Please design the lower half of a quadcopter's folding arm, which covers the motor's end and is the landing leg. Datum: fold pivot, floor z = 0, x toward the motor at 15.6 mm.

The upper half joins at z 13.6. From it a 4.7 mm sleeve reaches down the pivot to z 10.1, and a tongue 2.6 x 1.2 mm, 0.9 deep, at x 7.8. Its pod has an outer barb, tip 4.55 mm from the motor axis, top z 16.0; the pod wall there, 8.1 mm across, ends at z 11.7.

The 6 mm motor ends at z 7.2. Two leads run from there to the hub and down into the body, their 3.6 x 3.3 x 1.2 mm plug already fitted.

The body lies at z 10.0 under the hub, with a radial open stop at -34°, radius 4.4 to 6: the end of a guard round the hub, with 0.7 mm fillets at its root. From there the arm folds 117° anticlockwise, until the beam's flank meets the body. The leads go down into the body at 180°, and stay there as the arm folds. Loads: 15 N up at the leg, 10 N sideways at the motor. 480,000 a year.

The foot must go on last, over a wired motor, so it snaps on. It is an ABS injection moulding, open at the top.

The latch is a loop whose two legs are 0.95 mm thick and free for 4.5 mm. They follow the pod's curve on either side of the barb, so each is 1.6 mm deep in the direction in which it bends. Passing the barb bends them 0.3 mm: 1.5 x 1.6 x 0.3 / 4.5² = 3.6 % strain, too much for ABS, which yields at 2 to 3 %. Before the foot is made, the underside of the loop's bar and the top of the barb must both rise 1.3 mm, to z 17.4 and 17.3, and the loop's top with them, to z 18.5. Legs free for 5.8 mm strain 1.5 x 1.6 x 0.3 / 5.8² = 2.1 %, acceptable for a joint that is rarely opened. The mould reaches up through the loop, so no slide is needed.

A cup surrounds the motor's end, with a step 0.3 mm below the can so that a long motor can't hold the latch open. Below, it narrows to a landing peg 2.4 mm across. A duct on the cup's inner side lifts the leads into the beam.

The hub floor has a 147° slot, joined to the sleeve's 4.8 mm seat. The plug drops through both before the sleeve fills the seat.

A radial lug meets the open stop. The sideways push gives 10 x 15.6 / 5.1 = 31 N there.

The model, in CadQuery:

```python
"""Foot."""

import math
import cadquery as cq

ARM = 15.6                      # fold pivot to rotor
WALL = 1
DRAFT = 1
LEAN = math.tan(math.radians(DRAFT))
BORE_LEAN = 0.01                # 0.6 degrees, on the outside of the hub
HUB_R = 4.25
HUB_END = 1.1
Z_HUB_BOTTOM = 10.1
Z_SPLIT = 13.6
END_FLOAT = 0.1                 # above and below the hub
Z_CUP = Z_HUB_BOTTOM - END_FLOAT
SLEEVE_R, SLEEVE_PLAY = 2.35, 0.1               # the arm's bearing, which also walls the leads off from the post
GUARD_R = 6
GUARD_ROOT, STOP_ROOT = 0.7, 0.7        # the fillets inside the guard and under its stop face, which the foot clears
STOP_AT = -34                   # the open stop's face is radial, so that the foot pushes along the guard, not outward
LEAD_SLOT = (48, 195)           # the arc of the hub's floor that swings past the leads
BEAM_HALF = 2.35
BEAM_BLEND = 3
POD_R = 4.05
Z_POD_TOP = 23.2
POD_CAP = 1
LOOP_R, LOOP_T, LOOP_HALF, LOOP_OPEN, Z_LOOP_BAR, Z_LOOP_TOP = 5.2, 0.95, 2.6, 1.5, 16.1, 17.2
Z_LOOP_ROOT, Z_LOOP_FOOT = 11.6, 10.1       # the legs are a full wall thick, and run on down the cup, but are still too short to spring past the barb
APRON = 54                      # half the arc over which the pod's wall reaches down behind the legs
Z_TAPER, Z_HEEL, HEEL_R, PEG_R = 5, 2.6, 2.6, 1.2
LUG_HALF, LUG_REACH, Z_LUG = 1.7, 5.7, 4.7
MOTOR_R = 3
MOTOR_L = 15
MOTOR_FLOAT = 0.3               # under the can, so that a long one can't hold the latch open
Z_MOTOR = Z_POD_TOP - POD_CAP


def spun(profile, x=0):
    """A solid of revolution from (r, z) points, about an upright axis at x."""
    return (
        cq.Workplane("XZ")
        .polyline([(x + r, z) for r, z in profile])
        .close()
        .revolve(360, (x, 0), (x, 1))
    )


def sector(profile, start, end):
    """A part of a solid of revolution from (r, z) points, between two bearings."""
    return (
        cq.Workplane("XZ")
        .polyline(profile)
        .close()
        .revolve(end - start, (0, 0), (0, 1))
        .rotate((0, 0, 0), (0, 0, 1), start)
    )


def peg(r, z0, z1):
    """A cone of radius r at z0 that narrows toward z1."""
    return spun([(0, z0), (r, z0), (r - LEAN * abs(z1 - z0), z1), (0, z1)])


def block(x0, x1, y0, y1, z0, z1, draft=DRAFT):
    """A block of that plan at z0 that narrows toward z1."""
    return (
        cq.Workplane("XY", origin=((x0 + x1) / 2, (y0 + y1) / 2, z0))
        .rect(x1 - x0, y1 - y0)
        .extrude(z1 - z0, taper=draft)
    )


def beam(z_end):
    """The beam and its blends into the pod, from the arm's split to z_end."""
    r = POD_R - 0.1
    blend_y = BEAM_HALF + BEAM_BLEND
    blend_dx = math.sqrt((r + BEAM_BLEND) ** 2 - blend_y ** 2)
    share = r / (r + BEAM_BLEND)
    blend_x = ARM - blend_dx
    pod_x, pod_y = ARM - blend_dx * share, blend_y * share
    return (
        cq.Workplane("XY", origin=(0, 0, Z_SPLIT))
        .moveTo(0, -BEAM_HALF)
        .lineTo(blend_x, -BEAM_HALF)
        .tangentArcPoint((pod_x, -pod_y), relative=False)
        .threePointArc((ARM + r, 0), (pod_x, pod_y))
        .tangentArcPoint((blend_x, BEAM_HALF), relative=False)
        .lineTo(0, BEAM_HALF)
        .close()
        .extrude(z_end - Z_SPLIT, taper=DRAFT)
    )


def channel(z_end):
    """The leads' way inside the beam, from the arm's split to z_end."""
    half = BEAM_HALF - WALL
    narrow = half - LEAN * abs(z_end - Z_SPLIT)
    return (
        cq.Workplane("YZ")
        .polyline([(-half, Z_SPLIT), (half, Z_SPLIT), (narrow, z_end), (-narrow, z_end)])
        .close()
        .extrude(ARM)
        .edges("|X")
        .edges("<Z")
        .fillet(0.3)
    )


def half_hub(z_end, edge):
    r = HUB_R - BORE_LEAN * abs(z_end - Z_SPLIT)
    return spun([(0, Z_SPLIT), (HUB_R, Z_SPLIT), (r, z_end + edge), (r - edge, z_end), (0, z_end)])


def foot_room():
    """Hub, wire channel and motor cup of the foot, open to above."""
    floor, under_motor = Z_HUB_BOTTOM + HUB_END, Z_MOTOR - MOTOR_L - MOTOR_FLOAT
    seat, inside = SLEEVE_R + SLEEVE_PLAY / 2, LOOP_R - LOOP_T
    behind_legs = [(1, Z_LOOP_ROOT), (inside - 0.3, Z_LOOP_ROOT), (inside - 0.1, Z_LOOP_ROOT + 0.1), (inside - 0.04, Z_LOOP_ROOT + 0.4), (inside, Z_LOOP_TOP - 0.3), (inside + 0.2, Z_LOOP_TOP), (1, Z_LOOP_TOP)]
    cup = spun([(0, Z_SPLIT), (MOTOR_R + 0.25, Z_SPLIT), (MOTOR_R + 0.1, Z_SPLIT - 0.3), (MOTOR_R + 0.04, under_motor), (MOTOR_R - 0.25, under_motor), (MOTOR_R - 0.28, Z_TAPER + 0.2), (HEEL_R - 0.5, Z_HEEL + WALL), (0, Z_HEEL + WALL)], ARM)
    return (
        peg(HUB_R - WALL, Z_SPLIT, floor)
        .union(spun([(0, Z_HUB_BOTTOM), (seat, Z_HUB_BOTTOM), (seat + 0.01, floor - 0.25), (seat + 0.25, floor), (0, floor)]))
        # The plug drops through slot and seat together, before the sleeve comes in
        .union(sector([(1, Z_HUB_BOTTOM), (HUB_R - WALL - 0.1, Z_HUB_BOTTOM), (HUB_R - WALL - 0.08, floor), (1, floor)], *LEAD_SLOT))
        .union(channel(floor))
        .union(cup)
        .union(lug(WALL, floor))
        .union(sector(behind_legs, -APRON - 1, APRON + 1).translate((ARM, 0, 0)))
    )


def lug(inset, z_top):
    """The duct in which the leads rise from the motor's end into the beam."""
    reach, half = LUG_REACH - inset, LUG_HALF - inset
    return (
        block(ARM - reach, ARM, -half, half, z_top, Z_LUG + inset, 0.6)
        .faces("<Z")
        .edges("<X")
        .chamfer(2.2 - 0.6 * inset)
    )


def arch(points, round_by):
    """A prism out from the pod's axis, of (y, z) points and their mirror image, with its top corners rounded."""
    return (
        cq.Workplane("YZ", origin=(ARM, 0, 0))
        .polyline([*points, *[(-y, z) for y, z in reversed(points)]])
        .close()
        .extrude(LOOP_R + 1)
        .edges("|X")
        .edges(">Z")
        .fillet(round_by)
    )


def loop_window():
    low = Z_LOOP_FOOT - 1
    return arch([(LOOP_OPEN + LEAN * (Z_LOOP_BAR - low), low), (LOOP_OPEN, Z_LOOP_BAR)], 0.2)


def make_foot():
    loop = (
        spun([(3.5, Z_LOOP_FOOT), (POD_R + 0.15, Z_LOOP_FOOT), (LOOP_R - 0.02, Z_LOOP_ROOT + 0.4), (LOOP_R, Z_SPLIT), (LOOP_R - 0.04, Z_LOOP_TOP), (3.5, Z_LOOP_TOP)], ARM)
        .intersect(arch([(LOOP_HALF - 0.06, Z_LOOP_FOOT), (LOOP_HALF, Z_SPLIT), (LOOP_HALF - 0.06, Z_LOOP_TOP)], 0.6))
        .cut(loop_window())
    )
    underside = beam(Z_HUB_BOTTOM).faces("<Z").edges("not <X").fillet(STOP_ROOT)
    outline = [(ARM + r, z) for r, z in [(0, 0), (PEG_R - 0.1, 0), (PEG_R, Z_HEEL), (HEEL_R, Z_HEEL), (POD_R - 0.2, Z_TAPER), (POD_R - 0.04, Z_HUB_BOTTOM), (POD_R, Z_SPLIT), (0, Z_SPLIT)]]
    cup = (
        cq.Sketch()
        .polygon([*outline, outline[0]])
        .vertices(cq.selectors.NearestToPointSelector((ARM + POD_R - 0.2, Z_TAPER, 0)))
        .fillet(4)
        .reset()
        .vertices(cq.selectors.NearestToPointSelector((ARM + PEG_R - 0.1, 0, 0)))
        .fillet(0.7)
        .reset()
    )
    stop = block(HUB_R - 0.6, GUARD_R - 0.15, 0, 1.8, Z_SPLIT, Z_CUP + STOP_ROOT + 0.1)      # meets the guard
    return (
        cq.Workplane("XZ")
        .placeSketch(cup)
        .revolve(360, (ARM, 0), (ARM, 1))
        .union(half_hub(Z_HUB_BOTTOM, GUARD_ROOT))
        .union(underside)
        .union(stop.rotate((0, 0, 0), (0, 0, 1), STOP_AT))
        .union(lug(0, Z_HUB_BOTTOM + 0.5))
        .union(loop)
        .cut(foot_room())
    )


result = make_foot()
```
